On the outer side of a prosthetic forearm, a pod holds the battery. Datum: the forearm's axis, x = 0 at the wrist and positive to the fingers, z outward through the pod.

- Socket below: skin at radius 38 to 39.5; bosses for 2.2 mm thread-forming screws at x −198 (top at z 45.5) and at x −103, 41° to either side; 15 mm wire hole at x −109.
- Battery: 64 × 24 × 14 mm, centre x −147, underside z 44, with a foam pad behind it squeezed to 2 mm. It must come out with the pod in place.
- Hatch: 1.6 thick, on a plane through x −95, z 43 that rises 42° toward the elbow. Up the slope its outline joins a 12.8 radius at 26 and two of 10 at 8, 6 to either side. M2 screw at 33; a tongue 10 × 1.2 reaches 3.7 down, and two fins inside hold the battery against its pad.
- Elbow end, x −223: a 7 mm button at y −3.5, z 44, and a grommet (5 mm hole, 1.5 panel) at y 7.5, z 43.

A cuff starts at x −91. Sweat, knocks; 30 a year.

Thirty a year and a curved underside point to PA12, printed in nylon powder and painted. No tool is needed, and the underside is cut to the socket's own surface with 0.1 mm to spare.

The shell is 1.6 mm thick and 35 mm wide. Its wrist end is cut off at 42°, which makes an opening long enough for the battery to slide out toward the wrist and up.

Inside, a 1.4 mm tray has 3 mm curbs that locate the battery sideways with 0.3 mm of play. A rib above holds it down, and a wall at its elbow end backs the foam pad.

A thin chevron skirt, 1.6 mm thick, wraps the socket to 55° on each side. It brings the wall out to the two bosses at 41°; with the third screw near the elbow, the pod is held at three well-spread points.

The elbow end is 1.5 mm thick, which suits the grommet's groove. The hatch lies flush in a recess, with a slot for its tongue and a boss for a threaded insert.

The part in CadQuery (millimetres):

```python
"""Pod."""

import math
import cadquery as cq

FORK_PLAY, SEAM = 0.3, 0.4
M2 = 2
TAPPER_CLEAR = 2.4
TAPPER_ROOM = 4.8
BOSS = 5.6
INSERT_LENGTH = 4  # heat-set inserts, in holes 1 over the thread
SHELL = 1.6
SOCKET_ROWS = [(-242, -37, 46, -43, 40, 2.1, -1), (-185, -39.5, 44, -42, 40, 2.1, -1), (-146, -39.5, 39.5, -39.5, 39.5, 2, 0), (-91.3, -37.8, 37.8, -37.8, 37.8, 2, 0)]
OUTER_ANGLE = -56  # the pod's line, in degrees from the back of the hand toward the thumb; the socket's rows have z out of the back of the hand
POD_ROWS = [(-223, -14.5, 14.5, 22, 51, 2.6, 38), (-184, -17.5, 17.5, 22, 62, 2.8, 44), (-150, -17.5, 17.5, 22, 67.5, 2.6, 46), (-124, -17.5, 17.5, 22, 70, 2.4, 46), (-92, -17.5, 17.5, 22, 70, 2.4, 46)]
POD_MOUTH, POD_RAKE, HATCH_THICK, HATCH_SCREW = (-95, 43), 42, 1.6, 33
HATCH_ROUNDS = [((-26, 0), 12.8), ((-8, 6), 10), ((-8, -6), 10)]
HATCH_END = 2
HATCH_TONGUE = (1.7, 10, 1.2)
SKIRT_PLAN, SKIRT_WRAP = [(-92.5, 40), (-123, 40), (-107, 14)], 55
SKIRT_SCREW, POD_SCREW = (-103, 41, 39.6), (-198, 0, 45.5)  # x, angle and seat; x, y and the height of its boss
BATTERY_SIZE, BATTERY_AT = (64, 24, 14), (-147, 0, 44)
BATTERY_PAD_THICK, BATTERY_PAD_SQUEEZE = 3, 1
BUTTON_AT = (-3.5, 44)
GROMMET_AT = (7.5, 43)
BAY_END = BATTERY_AT[0] - BATTERY_SIZE[0] / 2 - BATTERY_PAD_THICK + BATTERY_PAD_SQUEEZE
FAR = 200


def section(x, y0, y1, z0, z1, n, mid):
    """The outline across X at x: y0 to y1 wide at height mid, z0 to z1 high. n: 2 an ellipse, 3 full, 6 nearly square."""
    y, half, edges = (y0 + y1) / 2, (y1 - y0) / 2, []
    for high in (z1 - mid, z0 - mid):
        turns = [k * math.pi / 400 for k in range(401)]
        rise = [abs(math.sin(t)) ** (2 / n) if 0 < k < 400 else 0 for k, t in enumerate(turns)]
        fine = [cq.Vector(x, y + half * math.copysign(abs(math.cos(t)) ** (2 / n), math.cos(t)), mid + high * r) for t, r in zip(turns, rise)]
        run = [0]
        for a, b in zip(fine, fine[1:]):
            run.append(run[-1] + (b - a).Length)
        points = [fine[0]]
        for k in range(1, 12):
            s = run[-1] * k / 12
            i = sum(r <= s for r in run) - 1
            points.append(fine[i] + (fine[i + 1] - fine[i]) * ((s - run[i]) / (run[i + 1] - run[i])))
        points.append(fine[-1])
        ways = [cq.Vector(0, 0, way * high).normalized() * (run[-1] / 12) for way in (1, -1)]
        edges.append(cq.Edge.makeSpline(points, tangents=ways, parameters=list(range(13)), scale=False))
    return cq.Wire.assembleEdges(edges)


def even(rows):
    """Rows at even steps, on curves that pass through the given ones and never overshoot them: a loft through uneven sections bulges."""
    steps = [math.hypot(b[0] - a[0], max(abs(v - u) for u, v in zip(a[1:5], b[1:5]))) for a, b in zip(rows, rows[1:])]
    rates = [[(v - u) / h for u, v in zip(a, b)] for a, b, h in zip(rows, rows[1:], steps)]
    slopes = [rates[0], *([2 * p * q / (p + q) if p * q > 0 else 0 for p, q in zip(a, b)] for a, b in zip(rates, rates[1:])), rates[-1]]
    out, count = [], min(max(round(sum(steps) / 15), 20), 40)
    for i in range(count):
        s, k = i * sum(steps) / (count - 1), 0
        while k < len(steps) - 1 and s > steps[k]:
            s, k = s - steps[k], k + 1
        t, h = s / steps[k], steps[k]
        out.append([(1 + 2 * t) * (1 - t) ** 2 * a + t * (1 - t) ** 2 * h * p + t * t * (3 - 2 * t) * b + t * t * (t - 1) * h * q for a, b, p, q in zip(rows[k], rows[k + 1], slopes[k], slopes[k + 1])])
    return out


def skin(rows, wall=0.0):
    """The outer body of a shell along X through rows (x, y0, y1, z0, z1, n, mid), or the room that lies a wall's thickness inside it and runs 1 past its ends."""
    if wall:
        slope = lambda k, i: (rows[min(k + 1, len(rows) - 1)][i] - rows[max(k - 1, 0)][i]) / (rows[min(k + 1, len(rows) - 1)][0] - rows[max(k - 1, 0)][0])
        inner = [(r[0], *(r[i] + wall * math.hypot(1, slope(k, i)) * (1 if i % 2 else -1) for i in range(1, 5)), *r[5:]) for k, r in enumerate(rows)]
        rows = [(inner[0][0] - 1, *inner[0][1:]), *inner[1:-1], (inner[-1][0] + 1, *inner[-1][1:])]
    return cq.Workplane(obj=cq.Solid.makeLoft([section(*r) for r in even(rows)]))


def around(angle):
    """A plane through the X axis whose normal points outward at that angle."""
    return cq.Plane(cq.Location((0, 0, 0), (1, 0, 0), -angle))


MOUTH = cq.Plane(cq.Location((POD_MOUTH[0], 0, POD_MOUTH[1]), (0, 1, 0), POD_RAKE))


def bore(plane, at, d, start, stop):
    """A round hole or boss along the normal of a plane."""
    return cq.Workplane(plane).workplane(offset=min(start, stop)).moveTo(*at).circle(d / 2).extrude(abs(stop - start))


def block(xs, ys, zs, plane="XY"):
    return (
        cq.Workplane(plane)
        .workplane(offset=min(zs))
        .moveTo(sum(xs) / 2, sum(ys) / 2)
        .rect(abs(xs[1] - xs[0]), abs(ys[1] - ys[0]))
        .extrude(abs(zs[1] - zs[0]))
    )


def hull(plane, *circles):
    """The taut outline round circles (centre, radius), which are listed clockwise."""
    leave = [
        math.atan2(q[1] - p[1], q[0] - p[0]) + math.acos((r - s) / math.dist(p, q))
        for (p, r), (q, s) in zip(circles, [*circles[1:], circles[0]])
    ]
    sketch = cq.Workplane(plane)
    for k, ((x, y), r) in enumerate(circles):
        first, last = leave[k - 1], leave[k]
        middle = first - (first - last) % (2 * math.pi) / 2
        a, b, c = ((x + r * math.cos(t), y + r * math.sin(t)) for t in (first, middle, last))
        sketch = (sketch.lineTo(*a) if k else sketch.moveTo(*a)).threePointArc(b, c)
    return sketch.close()


def on_outer_side(solid):
    """A body of the arm's frame, in the pod's."""
    return solid.rotate((0, 0, 0), (1, 0, 0), OUTER_ANGLE)


def hatch_outline(grown=0.0):
    return hull(MOUTH, *((at, r + grown) for at, r in HATCH_ROUNDS))


back, (length, width, height), (x, _, z) = POD_ROWS[0][0], BATTERY_SIZE, BATTERY_AT
fixings = (
    block((-50, 20), (-30, 30), (-HATCH_THICK - SHELL, 1), MOUTH)  # seat of the hatch
    .union(block((back - 2, back + 1.5), (-30, 30), (0, 80)))
    .union(block((POD_MOUTH[0] + 1.5, 0), (-30, 30), (0, 80)))
    .union(block((BAY_END - SHELL, x + length / 2), (-30, 30), (z - 1.4, z + 3)))  # battery tray
    .union(block((BAY_END - SHELL, x + length / 3), (-1, 1), (z, 80)))
    .union(block((BAY_END - SHELL, BAY_END + 1), (-9, 9), (z, z + height)))
    .union(bore("XY", POD_SCREW[:2], TAPPER_ROOM + 2.6, POD_SCREW[2], 80))
    .union(bore(MOUTH, (-HATCH_SCREW, 0), BOSS + 0.6, -HATCH_THICK - 6, 0))
)

# the skirt that lies round the socket
plan = [*SKIRT_PLAN, *((px, -py) for px, py in reversed(SKIRT_PLAN))]
pod = on_outer_side(skin(SOCKET_ROWS, -SHELL - 0.1)).intersect(
    cq.Workplane("XY").workplane(offset=5).polyline(plan).close().extrude(50)
)
for side in (-1, 1):
    pod = pod.cut(block((-FAR, 0), (0, side * FAR), (0, FAR), around(side * SKIRT_WRAP)))

slot = HATCH_TONGUE[1] / 2 + FORK_PLAY
pod = (
    pod.union(skin(POD_ROWS))
    .cut(skin(POD_ROWS, SHELL).cut(fixings))
    .cut(on_outer_side(skin(SOCKET_ROWS, -0.1)))
    .cut(block((-FAR, 10), (-FAR, FAR), (0, FAR), MOUTH))
    .cut(hatch_outline(SEAM / 2).extrude(-HATCH_THICK))
    .cut(block((-7, HATCH_END + HATCH_TONGUE[0] + FORK_PLAY), (-slot, slot), (-5, SEAM / 2 - HATCH_THICK), MOUTH))  # for the hatch's tongue
    .cut(block((BAY_END, 0), (-width / 2 - FORK_PLAY, width / 2 + FORK_PLAY), (z, z + height + FORK_PLAY)))
    .cut(bore(MOUTH, (-HATCH_SCREW, 0), M2 + 1, -HATCH_THICK - INSERT_LENGTH - 1, 0))
    .cut(bore("XY", POD_SCREW[:2], TAPPER_CLEAR, 40, 80))
    .cut(bore("XY", POD_SCREW[:2], TAPPER_ROOM, POD_SCREW[2] + SHELL, 80))
)
for side in (-1, 1):
    plane = around(side * SKIRT_SCREW[1])
    pod = pod.cut(bore(plane, (SKIRT_SCREW[0], 0), TAPPER_CLEAR, 30, 50))
    pod = pod.cut(bore(plane, (SKIRT_SCREW[0], 0), TAPPER_ROOM, SKIRT_SCREW[2], 50))
pod = pod.cut(bore("YZ", BUTTON_AT, 7.2, back - 1, back + 3))
pod = pod.cut(bore("YZ", GROMMET_AT, 5, back - 1, back + 3))

result = pod
```
